The tool deck of a drilling drone slides on two parallel tubes, and this one also carries the rack. Quantity: 20 a year.

Measure from the floor of the left socket.
- Left saddle: socket 20.3 mm in bore, 0 to 35 mm. Right saddle: 20.4 mm, 311 to 346 mm.
- End plugs: 16.7 mm body, with a flange 1.5 mm thick that lies between tube and socket floor.
- Deck: two dry acetal liners, 20.15 mm in bore and 100 mm apart, running anywhere between the sockets. Each has a slot 6.5 mm wide that lets the rack through.
- Rack: flat-backed bar, 5 mm wide, from 83 to 260 mm. Its back must lie 9.6 mm from the tube's axis.

While drilling, the deck presses on this tube with 97 N. The bit should not drop by more than a few tenths of a millimetre. Concrete dust reaches the tube, and carbon fibre is beyond our shop.

Stiffness and wear matter here more than strength. I take 20 × 1.5 mm tube in 6061-T6, which fits liners, sockets and plugs. With 97 N in the middle of the 276 mm between sockets it bends about 0.16 mm; the stress with the load on two liners is only 12 MPa.

The surface is hard anodised, because dust gets between tube and liner and would score bare aluminium.

The tube is sawn to 343 mm, which leaves 1.5 mm at each end for the plugs' flanges. A flat is then milled 0.4 mm deep, to bring the rack's back to 9.6 mm. It comes out 5.6 mm wide, enough for the 5 mm rack, and leaves 1.1 mm of wall. The flat is 1 mm longer than the rack at each end, and stops there, so the rest of the tube stays round. The rack is glued on, so no screw holes cut the running surface.

The part in CadQuery (millimetres):

```python
"""Driven gantry tube, along z. The floor of the left socket is at z = -98, and the rack's flat faces +x."""

import math
import cadquery as cq

MODULE = 1
GUIDE_D = 20
GUIDE_WALL = 1.5
FLAT_X = 9.6
RACK_RUN_ON = 10
TOOTH_PITCH = math.pi * MODULE
PLUG_FLANGE = (19.6, 1.5)
TABLE_X = 150
CROSS_X = 165
GANTRY_END = 8
TOOL_X = -TABLE_X / 2

X_TRAVEL = (0, TABLE_X)


def rack_gaps(travel):
    return range(math.floor((travel[0] - RACK_RUN_ON) / TOOTH_PITCH), math.ceil((travel[1] + RACK_RUN_ON) / TOOTH_PITCH) + 1)


def rack_ends(travel):
    gaps = rack_gaps(travel)
    return (round(gaps[0] * TOOTH_PITCH - 2), round(gaps[-1] * TOOTH_PITCH + 2))


FLAT_CUTTER = 10


def flat_ends(travel):
    """Where the cutter that makes the rack's seat starts and stops."""
    start, end = rack_ends(travel)
    return (start + 4, end - 4)


def between_plugs(span):
    return (span[0] + PLUG_FLANGE[1], span[1] - PLUG_FLANGE[1])


GANTRY_SPAN = (-CROSS_X - GANTRY_END - TOOL_X, CROSS_X + GANTRY_END - TOOL_X)

bottom, top = between_plugs(GANTRY_SPAN)
start, end = flat_ends(X_TRAVEL)

flat = (
    cq.Workplane("YZ")
    .workplane(offset=FLAT_X)
    .center(0, (start + end) / 2)
    .slot2D(end - start + FLAT_CUTTER, FLAT_CUTTER, 90)
    .extrude(GUIDE_D - FLAT_X)
)

guide = (
    cq.Workplane("XY")
    .workplane(offset=bottom)
    .circle(GUIDE_D / 2)
    .circle(GUIDE_D / 2 - GUIDE_WALL)
    .extrude(top - bottom)
    .cut(flat)
)

result = guide
```
